- Last insulating layer at the cold end of a fibre-filled quartz drum. Datum: the flat inner face of that end, measured inwards.
- The face is 160 mm across. From its edge a 17 mm radius leads into the 194 mm bore.
- A quartz dust filter, 40 mm in diameter, sits on the axis from 1.5 to 4.5 mm, below a ring of the same diameter. Its inner face must stay open to the gas in the drum.
- The next layer, soft and as wide as the bore, begins at 11.6 mm.
- The layer must hold itself in place with the drum's end uppermost.
- Up to 1100 °C, in vacuum or oxygen; no fumes, and no hard pressure on the glass.
- Yearly need: 200.

The filter decides the middle of this layer and the curved shoulder decides its edge. Needled alumina felt, free of binder, suits both: it stands 1100 °C in oxygen and gives way where it touches glass.

A 38 mm hole is stretched over the 40 mm filter, so the layer hangs on by its own grip. Below the filter the same hole leaves a gas room about 7 mm deep, and the filter can breathe over its face instead of being smothered.

The outside is 180 mm. At that size the shoulder squeezes only the outer 10 mm, by about 3 mm more at the very edge. A layer as wide as the bore would buckle in the curve, and one cut to the 160 mm flat would leave a wider ring unfilled.

It is 13 mm thick for a space of 11.6 mm, so it stays pressed against the end. Both circles are cut straight through flat blanket.

The part in CadQuery (millimetres):

```python
"""Fibre crown. The top layer, which fits round the frit and leaves a gas room under it.

Drawn unsqueezed, end uppermost: Z = 13 lies against the drum's end face, Z = 0 on the next layer.
"""

import cadquery as cq

FRIT_D = 40
BLANKET_T = 13
SMALL_DISC_D = 180  # reaches 10 mm into the curved shoulder all round
CROWN_HOLE_D = FRIT_D - 2  # grips the frit


def make_small_fibre_disc():
    return cq.Workplane("XY").circle(SMALL_DISC_D / 2).extrude(BLANKET_T)


crown = make_small_fibre_disc().faces(">Z").workplane().hole(CROWN_HOLE_D)

result = crown
```
